Each folding arm of a spraying drone has an inner tube, 35 mm outside and 32 mm inside, and this part hinges the outer arm to it. Along the arm's axis, outwards from the point beside the hinge pin, the tube ends at -12 mm and has horizontal 4.2 mm cross holes at -48 and -24 mm; the vertical 8 mm pin stands 25 mm to one side, through an eye 16 mm across and 20 mm high, with its washers bearing 16.2 mm above and below the axis under 1 kN of spring force; and the outer arm swings 117° to that side. The eye belongs to the arm's tongue, whose lug, 19.5 mm high, runs out from it through the side of this part, 11 to 18 mm from the axis when open. When open, the arm's 42 mm flange, a raised 5° cone, meets this part at 28 mm, drawn home by a sleeve with a 45 x 3 trapezoidal thread that starts at 14 mm, while 9 mm of leads pass through the middle and the rotor bends the joint with 65 N m; 12,000 a year, in rain and spray.

A tube socket, two ears and a threaded nose in one piece, 12,000 times a year, call for injection moulding. PA6-GF30 is strong enough: at the relief behind the thread, 42 mm outside and 36 mm inside, the bending is about 67 N m and the stress about 21 MPa, a fifth of the 100 MPa or so that it bears when moist.

Two side cores form the socket and the nose's 36 mm bore, which leaves the leads plenty of room. The socket has a step that stops the tube at -12 mm, and room all round for adhesive: 0.1 mm at the step, which the draft widens to 0.5 mm at the mouth, so the adhesive must be a gap-filling one. The two cross bolts lie level, on the neutral plane of the up-and-down bending, between boss faces 43 mm apart.

The ears are about 6 mm thick, with a slot between them for the eye. The slot runs out through one side of the nose, also near the neutral plane. The thread is chased on a lathe, so no mould seam crosses it, and the ears are reamed together so that the pin runs true.

The model, in FreeCAD:

```python
"""Hinge fork."""

import math
import FreeCAD as App
import Part
from FreeCAD import Vector

TUBE_D, TUBE_BORE = 35, 32
RIB_DRAFT = 0.5
PIN_Y = 25
PIN_D = 8
STUB_END = -12
FORK_FROM, FORK_D, FORK_BOLTS, FORK_BOSS = -62, 41, (-48, -24), 21.5
NOSE_D, NOSE_PITCH, NOSE_BORE, NOSE_FROM = 45, 3, 36, 15  # a trapezoidal thread
THREAD_DEPTH = 1.3
THREAD_FLOOR = 1.25
THREAD_RELIEF = 4.5
THREAD_TURNS = 6
THREAD_START = NOSE_FROM - 2.5
BUTT_X, SEAT_ANGLE = 28, 5  # where fork and tongue meet
EAR_TOP, EAR_R, BRIDGE = 16.2, 9.5, (-12.5, -9)
EYE_D = 16
EYE_H = 20
GLUE_GAP = 0.1


def tan(degrees):
    return math.tan(math.radians(degrees))


def turned(points):
    """A solid of revolution: (x, radius) points about X."""
    corners = [Vector(x, 0, radius) for x, radius in points]
    profile = Part.Face(Part.makePolygon(corners + corners[:1]))
    return profile.revolve(Vector(0, 0, 0), Vector(1, 0, 0), 360)


def drafted(x_from, x_to, height, y_from, y_to):
    """A block along y, centred on z = 0, whose four sides draw in by RIB_DRAFT from y_from to y_to."""
    sections = []
    for y in (y_from, y_to):
        inset = abs(y - y_from) * tan(RIB_DRAFT)
        x1, x2, z = x_from + inset, x_to - inset, height / 2 - inset
        sections.append(Part.makePolygon([Vector(x1, y, -z), Vector(x2, y, -z), Vector(x2, y, z), Vector(x1, y, z), Vector(x1, y, -z)]))
    return Part.makeLoft(sections, True, True)


def seat_x(radius):
    """The shallow cone on which fork and tongue meet."""
    return BUTT_X - (NOSE_D / 2 - radius) * tan(SEAT_ANGLE)


def fork_bores():
    """What the fork's two side cores form: the stub's socket and the nose's bore."""
    r, nose, taper = TUBE_D / 2 + GLUE_GAP, NOSE_BORE / 2, tan(0.5)
    socket = turned([(FORK_FROM - 1, 0), (FORK_FROM - 1, r + (STUB_END - FORK_FROM + 1) * taper), (STUB_END, r), (STUB_END, TUBE_BORE / 2), (STUB_END + 2.5, TUBE_BORE / 2), (STUB_END + 2.5, 0)])
    bore = turned([(STUB_END + 2.5, 0), (STUB_END + 2.5, nose), (BUTT_X + 1, nose + (BUTT_X - STUB_END) * taper), (BUTT_X + 1, 0)])
    return socket, bore


def fork_moulding():
    r, nose, root = FORK_D / 2, NOSE_D / 2, NOSE_D / 2 - THREAD_DEPTH - 0.1
    ears = drafted(BRIDGE[0], EAR_R, 2 * (EAR_TOP + (PIN_Y - EAR_R) * tan(RIB_DRAFT)), 0, PIN_Y + EAR_R)
    # the ears are round about the pin
    base = Vector(0, PIN_Y, -NOSE_D / 2)
    corner = Part.makeBox(2 * EAR_R, 2 * EAR_R, NOSE_D, base)
    corner = corner.cut(Part.makeCylinder(EAR_R - 0.1, NOSE_D, base))
    ears = ears.cut(corner)

    fork = turned([
        (FORK_FROM, 0), (FORK_FROM, TUBE_D / 2), (FORK_FROM + 1.5, r), (STUB_END - 3, r), (STUB_END + 0.8, nose), (NOSE_FROM - THREAD_RELIEF - 1, nose), (NOSE_FROM - THREAD_RELIEF, root), (NOSE_FROM - 0.4, root),
        (NOSE_FROM + 0.6, nose), (BUTT_X - 0.8, nose), (seat_x(nose - 0.8), nose - 0.8), (seat_x(17), 17), (seat_x(17), 0),
    ])
    bosses = [Part.makeCone(7, 5, FORK_BOSS, Vector(x, 0, 0), Vector(0, way, 0)) for x in FORK_BOLTS for way in (-1, 1)]
    fork = fork.multiFuse([ears] + bosses).removeSplitter()
    for core in fork_bores():
        fork = fork.cut(core)
    # the slot that the tongue's lug swings in
    slot = drafted(BRIDGE[1], BUTT_X + 5, EYE_H + 2 * (EAR_R + EYE_D / 2) * tan(RIB_DRAFT), PIN_Y + EAR_R, EAR_R)
    fork = fork.cut(slot)
    for x in FORK_BOLTS:
        fork = fork.cut(Part.makeCylinder(2.1, 2 * FORK_BOSS, Vector(x, -FORK_BOSS, 0), Vector(0, 1, 0)))
    return fork


def thread_groove(floor_r, mouth_r, start):
    """A right-hand 30 degree groove about x, one solid a turn, from its floor to past the crests."""
    half, flare = THREAD_FLOOR / 2, abs(mouth_r - floor_r) * tan(15)
    path = Part.Wire(Part.makeHelix(NOSE_PITCH, NOSE_PITCH, floor_r).Edges)
    profile = Part.makePolygon([
        Vector(floor_r, 0, -half), Vector(floor_r, 0, half), Vector(mouth_r, 0, half + flare), Vector(mouth_r, 0, -half - flare), Vector(floor_r, 0, -half),
    ])
    turn = path.makePipeShell([profile], True, True)
    along_x = App.Rotation(Vector(0, 1, 0), 90)
    return [turn.transformed(App.Placement(Vector(start + k * NOSE_PITCH, 0, 0), along_x).toMatrix()) for k in range(THREAD_TURNS)]


fork = fork_moulding()
for turn in thread_groove(NOSE_D / 2 - THREAD_DEPTH, NOSE_D / 2 + 0.3, THREAD_START):
    fork = fork.cut(turn)
fork = fork.cut(Part.makeCylinder(PIN_D / 2, NOSE_D, Vector(0, PIN_Y, -NOSE_D / 2)))

result = fork
Part.show(result)
```
